One rib in each wing of our drone holds the aileron's servo as well as the skin's shape. Origin: the middle of the spar, on the chord line, y positive aft.

The section is a symmetric NACA four-digit one, from y = -192 to 320 and 101 mm thick outside, with a 1.6 mm skin. The spar is a 40 x 55 mm tube with 6 mm strips, up to 40 mm wide, bonded above and below; it is highly stressed here. The rib slides along it into place. Two 12 mm power leads, one above the other, pass at y = -58.

The servo lies against the inboard face with its shaft, 10 mm in diameter, at y = 225. Its ears are 8 mm thick with M4 clearance holes 25 mm ahead and behind. Peak torque is 40 N m. The aileron begins 3 mm outboard of the rib. You'll be making 48 a year.

The servo's torque decides the thickness. Its two screws stand 50 mm apart, so 40 N m puts 800 N on each. A 4 mm plate gives an M4 screw one diameter of thread and a bearing stress of 800 / 16 = 50 MPa. No nut then stands out into the 3 mm gap before the aileron.

The rib is laser-cut from 6061-T6, and the two M4 holes are drilled and tapped in a jig. It is bonded to spar and skin, since welding would soften the spar where it works hard.

The outline follows the inside of the skin less 0.1 mm for glue, and is cut off at y = 270, 20 mm behind the last screw. The spar opening is 40.2 mm wide and 67.4 high, so the rib slides over the strips.

A 30 mm hole at y = -58 takes a grommet for the leads, and a 13 mm hole clears the servo's shaft by 1.5 mm. A 60 mm hole near the nose, a 30 mm one and a slot behind the spar save weight.

The part in FreeCAD (millimetres):

```python
"""Servo rib, drawn flat: x runs aft from the middle of the spar (the brief's y), y runs up, and z along the span from the middle of the plate."""

import FreeCAD as App
import Part
from FreeCAD import Vector

PORT = Vector(1, 0, 0)
BOND = 0.1  # glue line under the skins
FIT = 0.2  # play of a plate in its slot
WING_WALL = 1.6
WING_ROWS = [(510, -260, 320, 122), (2925, -90, 320, 70)]  # span, nose, tail, thickness
OUTER_SPAR = (40, 55)  # width, height
OUTER_CAP = 6
POWER_WAY, SIGNAL_WAY, WAY_D = -58, 70, 30
HINGE_Y = 225
HINGE_D = 10
SERVO_EARS = (-25, 25)


def steps(a, b, count):
    return [a + (b - a) * k / count for k in range(count + 1)]


def solve(function, low, high):
    """Where the function changes its sign between low and high."""
    rising = function(high) > 0
    for _ in range(32):
        middle = (low + high) / 2
        low, high = (low, middle) if (function(middle) > 0) == rising else (middle, high)
    return low


def foil(v):
    """Height of the NACA four-digit section, as a share of its thickness, at v * v of the chord."""
    return 5 * (0.2969 * v - 0.126 * v ** 2 - 0.3516 * v ** 4 + 0.2843 * v ** 6 - 0.1015 * v ** 8)


def aerofoil(rows):
    """A straight-tapered surface between two rows (span, nose, tail, thickness). v runs from -1 at the tail over the top to 0 at the nose, and on underneath."""
    def point(u, v):
        span, nose, tail, thickness = (a + (b - a) * u for a, b in zip(*rows))
        return Vector(span, nose + (tail - nose) * v * v, thickness * foil(abs(v)) * (1 if v < 0 else -1))
    return point


def inward(point, u, v, wall, e=1e-4):
    normal = (point(u, v + e) - point(u, v - e)).cross(point(u + e, v) - point(u - e, v))
    normal.normalize()
    return point(u, v) - normal * wall


def inside_edge(point, vs, wall, axis, at, thickness):
    """Points round the largest flat plate that can stand across a skin, square to the axis."""
    def nearest(v):
        us = [solve(lambda u: inward(point, u, v, wall).dot(axis) - face, -0.05, 1.05) for face in (at - thickness / 2, at + thickness / 2)]
        a, b = (p - axis * p.dot(axis) for p in (inward(point, u, v, wall) for u in us))
        return a if (b - a).dot(point(us[0], v) - inward(point, us[0], v, 1)) > 0 else b
    return [nearest(v) for v in vs]


def rib_outline(rows, wall, span, thickness, end):
    """The outline inside a skin, from its nose back to y = end."""
    point, u = aerofoil(rows), (span - rows[0][0]) / (rows[1][0] - rows[0][0])
    last = solve(lambda v: inward(point, u, v, wall + BOND).y - end, 0, 1)
    edge = [Vector(p.y, p.z, -thickness / 2) for p in inside_edge(point, steps(-last, last, 32), wall + BOND, PORT, span, thickness)]
    curve = Part.BSplineCurve()
    curve.interpolate(Points=edge, Parameters=steps(0, 1, 32))
    return Part.Face(Part.Wire([curve.toShape(), Part.makeLine(edge[-1], edge[0])]))


def disc(x, y, d):
    return Part.makeCylinder(d / 2, 2 * thickness, Vector(x, y, -thickness))


def slot(x0, x1, width):
    r, z = width / 2, -thickness
    edges = [
        Part.LineSegment(Vector(x0, -r, z), Vector(x1, -r, z)),
        Part.Arc(Vector(x1, -r, z), Vector(x1 + r, 0, z), Vector(x1, r, z)),
        Part.LineSegment(Vector(x1, r, z), Vector(x0, r, z)),
        Part.Arc(Vector(x0, r, z), Vector(x0 - r, 0, z), Vector(x0, -r, z)),
    ]
    return Part.Face(Part.Wire([e.toShape() for e in edges])).extrude(Vector(0, 0, 2 * thickness))


def spar_hole(width, height):
    width, height = width + FIT, height + FIT
    return Part.makeBox(width, height, 2 * thickness, Vector(-width / 2, -height / 2, -thickness))


span, thickness = 1478, 4
end = HINGE_Y + 45

openings = [
    spar_hole(OUTER_SPAR[0], OUTER_SPAR[1] + 2 * (OUTER_CAP + BOND)),
    disc(POWER_WAY, 0, WAY_D),
    disc(SIGNAL_WAY, 0, WAY_D),
    slot(115, 160, WAY_D),
    disc(2 * POWER_WAY - 10, 0, 2 * WAY_D),
    disc(HINGE_Y, 0, HINGE_D + 3),
]
openings += [disc(HINGE_Y + y, 0, 4) for y in SERVO_EARS]

plate = rib_outline(WING_ROWS, WING_WALL, span, thickness, end).extrude(Vector(0, 0, thickness))
result = plate.cut(openings)
Part.show(result)
```
